One person turns this handle a quarter turn either way to change a switchboard's supply, sometimes in poor light. The effort is up to 10 N m, and each end should need no more than 80 N. It must survive 15 N m.

Depths are from the end of the hub's neck, which is 23.3 mm in radius.

- Shaft: 10 mm square, ending 6 mm forward, with an M5 thread in its end.
- The hub offers a bearing face round the shaft, 11.6 mm back.
- Two slide springs, 4.2 mm thick, lie 10.4 mm to each side of the axis with their centres 13.8 mm back. The handle must keep them from jumping out forward.
- At O the handle lies level. A padlock window, 25 mm wide, then opens from 26.3 mm above the axis and must stay clear.
- A snap-in cap, 58.4 mm long with a 5 mm wide hook at each end, hides the fixing.

The switch's face is 31 mm back; 38 mm is free in front. Upright, the handle may exceed the switch's 132 mm height. 10,000 a year.

Effort sets the length. Two knobs stand 64.8 mm from the axis, so 10 N m needs 10 / (2 x 0.0648) = 77 N on each. With a knob radius of 18.5 mm the handle is about 166 mm long.

It is injection moulded in glass-filled polyamide and hollow from the back, with 3 mm walls and 1.6 mm ribs, since solid knobs would sink and cool slowly. The arms' upper edge stays 25.8 mm from the axis or less, just below the padlock window.

A 16 mm square block reaches back to the hub and holds a socket 17.6 mm long. At 15 N m its faces see about 3 x 15,000 / (17.6 x 10²) = 26 N/mm². The socket ends in a 3 mm floor that rests on the shaft's end, and an M5 screw clamps it there. Small ribs beside the block reach back over the slide's springs.

The front has a recess for the cap, with a catch at each end and a slot for levering it off.

CAD program (FreeCAD, mm):

```python
"""Handle, as it lies at O: x to the right, y up, z forward from the switch's mounting plate. The hub's neck ends at GRIP_Z."""

import math
import FreeCAD as App
import Part
from FreeCAD import Vector

DRAFT = 0.5
PLAY = 0.2
SHAFT = 10
SHAFT_TOP = 168
SOCKET = SHAFT + 0.15
HUB_TOP = 146
BOSS = 16
SLIDE_T = 4
SLIDE_FOOT = -13.5
SLIDE_SPRING_X = 10.4
GRIP_Z, GRIP_PARTING, GRIP_TOP, GRIP_SLANT = 162, 166, 181, -4.4
KNOB_X, KNOB_R, CAP_R, CAP_MARGIN = 64.8, 18.5, 29.3, 2.2
CAP_Z = 165
CATCH_Z = 168.2
CATCH = (CAP_R - 3, CAP_R + 3.5, -4.5, 4.5)
GRIP_SEAT, GUIDE_TOP = SHAFT_TOP + 3, HUB_TOP + SLIDE_T + 0.4
ORIGIN, X, Y, Z = Vector(0, 0, 0), Vector(1, 0, 0), Vector(0, 1, 0), Vector(0, 0, 1)
KNOBS = [App.Rotation(Z, GRIP_SLANT).multVec(Vector(s * KNOB_X, 0, 0)) for s in (-1, 1)]


def patch(x0, x1, y0, y1):
    """A rectangular outline, by its sides."""
    x0, x1 = sorted((x0, x1))

    def outline(z, inset=0.0):
        a, b, c, d = x0 + inset, x1 - inset, y0 + inset, y1 - inset
        return Part.makePolygon([Vector(a, c, z), Vector(b, c, z), Vector(b, d, z), Vector(a, d, z), Vector(a, c, z)])

    return outline


def centred(length, width):
    return patch(-length / 2, length / 2, -width / 2, width / 2)


def insets(z0, z1, draft, true_at):
    """How far the draft moves the walls inward at z0 and at z1."""
    slope = math.copysign(math.tan(math.radians(draft)), z1 - z0)
    return [(z - (z0 if true_at is None else true_at)) * slope for z in (z0, z1)]


def extruded(outline, z0, z1, draft=DRAFT, true_at=None):
    """An outline that is extruded from z0 to z1, narrowing by the draft; it has its drawn sizes at z0, or at true_at."""
    i0, i1 = insets(z0, z1, draft, true_at)
    return Part.makeLoft([outline(z0, i0), outline(z1, i1)], True, True)


def extruded_circle(r, z0, z1, draft=DRAFT, true_at=None):
    i0, i1 = insets(z0, z1, draft, true_at)
    return Part.makeCone(r - i0, r - i1, abs(z1 - z0), Vector(0, 0, z0), Vector(0, 0, z1 - z0))


def tangent_arc(start, end, inward, inset):
    """Three points of the arc that has the normal inward at its start, moved in by inset; and the normal at its end."""
    chord = end - start
    radius = chord.dot(chord) / (2 * chord.dot(inward))  # negative where the edge is hollow
    centre = start + inward * radius
    middle = (start + end) * 0.5 - centre
    middle = centre + middle * (abs(radius) / middle.Length)
    points = [centre + (p - centre) * (1 - inset / radius) for p in (start, middle, end)]
    return points, (centre - end) * (1 / radius)


def grip_outline(z, inset=0.0):
    """The two arms in plan: an S-shaped edge and the same turned half round."""
    crest, bend = Vector(-12, 25.8, 0), Vector(18, 20.7, 0)
    left, _ = tangent_arc(crest, Vector(-KNOB_X, 20.6, 0), Vector(0, -1, 0), inset)
    right, normal = tangent_arc(crest, bend, Vector(0, -1, 0), inset)
    waist, _ = tangent_arc(bend, Vector(KNOB_X, 12, 0), normal, inset)
    up, edges = Vector(0, 0, z), []
    for s in (1, -1):
        for points in (left[::-1], right, waist):
            edges.append(Part.Arc(*[p * s + up for p in points]).toShape())
        edges.append(Part.makeLine(waist[2] * s + up, left[2] * -s + up))  # the ends lie within the knobs
    return Part.Wire(edges)


def crown(inset=0.0):
    """All that lies behind the arms' face, which is curved both ways."""
    across, along = 50, 250
    low = along - across + 15
    half = math.sqrt((across - inset) ** 2 - 15 ** 2)
    a, b = Vector(0, -half, low), Vector(0, half, low)
    arc = Part.Arc(a, Vector(0, 0, along - inset), b).toShape()
    body = Part.Face(Part.Wire([arc, Part.makeLine(b, a)])).revolve(ORIGIN, Y, 50)
    body = body.rotated(ORIGIN, Y, -25).rotated(ORIGIN, Z, GRIP_SLANT)
    return body.translated(Vector(0, 0, GRIP_TOP - along))


def arms(z0, inset=0.0):
    body = extruded(lambda z, i: grip_outline(z, inset + i), z0, GRIP_TOP + 1, draft=1, true_at=GRIP_PARTING)
    body = body.common(crown(inset))
    if not inset:
        top = max(body.Faces, key=lambda f: f.CenterOfMass.z)
        body = body.makeFillet(3, [e for e in top.Edges if abs(e.CenterOfMass.x) < KNOB_X - 5])
    return body


def knob(z0, inset=0.0):
    """The right one; its dome leans outward."""
    dome, lean = 37, math.radians(15)
    body = extruded_circle(KNOB_R - inset, z0, GRIP_TOP + 5, draft=1, true_at=GRIP_PARTING)
    centre = Vector(-(dome - 5) * math.sin(lean), 0, 175.5 - (dome - 5) * math.cos(lean))
    # the sphere lies on its side, which keeps its poles and its seam off the dome
    body = body.common(Part.makeSphere(dome - inset).rotated(ORIGIN, X, 90).translated(centre))
    if not inset:
        # the rim of the dome
        body = body.makeFillet(2.5, [e for e in body.Edges if all(v.Z > z0 + 1 for v in e.Vertexes)])
    return body.translated(Vector(KNOB_X, 0, 0)).rotated(ORIGIN, Z, GRIP_SLANT)


def arms_and_knobs(z0, inset=0.0):
    right = knob(z0, inset)
    return arms(z0, inset).fuse([right, right.rotated(ORIGIN, Z, 180)])


grip = arms_and_knobs(GRIP_PARTING)
back = extruded(grip_outline, GRIP_PARTING, GRIP_Z, draft=15)
back = back.fuse([extruded_circle(KNOB_R, GRIP_PARTING, GRIP_Z, draft=15).translated(p) for p in KNOBS])
grip = grip.fuse(back).removeSplitter()

# hollow from the back, with ribs
ribs = [
    extruded_circle(CAP_R + 2, GRIP_TOP + 5, GRIP_Z, true_at=GRIP_Z),
    extruded(patch(-CAP_R - 3, 0, -3.5, 3.5), GRIP_TOP + 5, GRIP_Z, true_at=GRIP_Z),
    extruded(centred(2 * (KNOB_X + KNOB_R), 1.6), GRIP_TOP + 5, GRIP_Z, true_at=GRIP_Z).rotated(ORIGIN, Z, GRIP_SLANT),
]
grip = grip.cut(arms_and_knobs(GRIP_Z, 3).cut(ribs))

# seat of the cap
seat = extruded(lambda z, i: grip_outline(z, CAP_MARGIN + i), GRIP_TOP + 1, CAP_Z, true_at=CAP_Z)
grip = grip.cut(seat.common(extruded_circle(CAP_R, GRIP_TOP + 1, CAP_Z, true_at=CAP_Z)))

# socket, and ribs that keep the slide's springs in
socket = [
    extruded(centred(BOSS, BOSS), CAP_Z, GRIP_SEAT),
    extruded(centred(BOSS, BOSS), GRIP_Z, GUIDE_TOP),
    extruded(centred(2 * SLIDE_SPRING_X + 2, 2), GRIP_Z, GUIDE_TOP),
]
for s in (-1, 1):
    rib = patch(s * (SLIDE_SPRING_X - PLAY), s * (SLIDE_SPRING_X + 1.8), SLIDE_FOOT, BOSS / 2)
    socket.append(extruded(rib, GRIP_Z, GUIDE_TOP))
grip = grip.fuse(socket).removeSplitter()
grip = grip.cut(extruded(centred(SOCKET, SOCKET), HUB_TOP, SHAFT_TOP, true_at=SHAFT_TOP))
grip = grip.cut(Part.makeCylinder(2.75, GRIP_SEAT - SHAFT_TOP, Vector(0, 0, SHAFT_TOP)))

# catches for the cap
catch = extruded(patch(*CATCH), GRIP_Z, CATCH_Z)
grip = grip.cut([catch, catch.rotated(ORIGIN, Z, 180)])

# slot to press a hook in and lever the cap off
grip = grip.cut(extruded(patch(-CAP_R - 1.4, -CAP_R + 1, -2, 2), GRIP_TOP, CATCH_Z + 1.5))

result = grip.removeSplitter()
Part.show(result)
```
